- Joins a gearmotor to a lead screw and passes the screw's thrust to a bearing, so that none reaches the gearbox. Datum: the gearbox's front plate; sizes forward along the axis.
- Gearbox: boss 4 across to 0.8; D shaft 3 across, 2.5 over the flat, to 5.0.
- Ball thrust bearing: 5 bore, 10 outside, from 1.7 to 5.7, with 0.1 mm of end play in its seat each way.
- Housing ribs on both sides of it, with 7.0 holes: 0 to 1.6 and 5.8 to 7.0.
- Crescent ring 6.2 x 0.6 for a 4 mm groove; it bears on the bearing's front.
- Lead screw: spigot 2.98 across, 3.8 long, shoulder at 9.4, with a 1 mm cross hole 1.7 behind the shoulder.
- 150 N both ways, 360 N at stall; 80 N mm, 210 at stall; 160 rpm.
- 50,000 a year.

The screw must run true to the bearing, so journal and bore are turned in one chucking. Brass C360 cuts fast and takes a broached D hole well.

The journal is 4.96 mm, a loose fit in the bearing. In a pull, a collar 6.8 mm across and 0.8 mm thick presses on the bearing's rear. It also runs in the rear rib's 7.0 mm hole as the radial bearing. In a push, the ring in its groove presses on the front.

A recess of 4.3 x 0.3 mm in the rear face keeps the part off the gearbox's boss when a push moves it back 0.2 mm.

The D bore ends 4.4 mm from the rear face. From the other end a 3.0 mm bore, 4.1 mm deep, takes the spigot, with a 1 mm cross hole for a pin.

The weakest section in a pull is under the groove: π/4 x (4² - 3²) = 5.5 mm², which sees 65 MPa at 360 N. Brass carries that.

The part in CadQuery (millimetres):

```python
"""Coupling. The collar's rear face lies at x = 0."""

import math

import cadquery as cq

LEAD_IN = 0.3
GEARBOX_X = 26.2
MOTOR_PLAY = 0.1
MOTOR_BOSS_D = 4
MOTOR_BOSS_L = 0.8
SHAFT_D = 3
SHAFT_FLAT = 2.5
BEARING_BORE = 5
BEARING_W = 4
COUPLING_L, COUPLING_COLLAR_D, COUPLING_COLLAR_L = 8.5, 6.8, 0.8
BOSS_RECESS_D, BOSS_RECESS_L = MOTOR_BOSS_D + 0.3, 0.3  # in the collar: a push leaves the gearbox's boss and shaft free
COUPLING_X = GEARBOX_X + MOTOR_BOSS_L + MOTOR_PLAY
BEARING_X = COUPLING_X + COUPLING_COLLAR_L
END_PLAY = 0.1
JOURNAL_D, D_BORE_PLAY = BEARING_BORE - 0.04, 0.04
SPIGOT_BORE, SPIGOT_BORE_L = 3, 4.1
RING_T = 0.6
GROOVE_D = 4
GROOVE_W = 0.7
RING_X = BEARING_X + BEARING_W + END_PLAY
CROSS_PIN_D = 1
CROSS_PIN_BACK = 1.7  # from the coupling's nose


def d_section(play):
    """The gearmotor's D shaft, with its flat toward +z."""
    radius = (SHAFT_D + play) / 2
    flat = SHAFT_FLAT - (SHAFT_D - play) / 2
    half = math.sqrt(radius**2 - flat**2)
    return cq.Workplane("YZ").moveTo(-half, flat).threePointArc((0, -radius), (half, flat)).close()


journal, bore, floor, groove_end = JOURNAL_D / 2, SPIGOT_BORE / 2, COUPLING_L - SPIGOT_BORE_L, RING_X + RING_T - COUPLING_X
coupling = (
    cq.Workplane("XY")
    .polyline([
        (BOSS_RECESS_L, 0), (floor, 0), (floor, bore), (COUPLING_L - 0.15, bore), (COUPLING_L, bore + 0.15),
        (COUPLING_L, journal - LEAD_IN), (COUPLING_L - LEAD_IN, journal),
        (groove_end, journal), (groove_end, GROOVE_D / 2),
        (groove_end - GROOVE_W, GROOVE_D / 2), (groove_end - GROOVE_W, journal),
        (COUPLING_COLLAR_L, journal), (COUPLING_COLLAR_L, COUPLING_COLLAR_D / 2), (0, COUPLING_COLLAR_D / 2),
        (0, BOSS_RECESS_D / 2), (BOSS_RECESS_L, BOSS_RECESS_D / 2),
    ])
    .close()
    .revolve(360, (0, 0, 0), (1, 0, 0))
    .cut(d_section(D_BORE_PLAY).extrude(floor))
)
cross_pin = (
    cq.Workplane("XY", origin=(COUPLING_L - CROSS_PIN_BACK, 0, 0))
    .circle(CROSS_PIN_D / 2)
    .extrude(COUPLING_COLLAR_D, both=True)
)

result = coupling.cut(cross_pin)
```
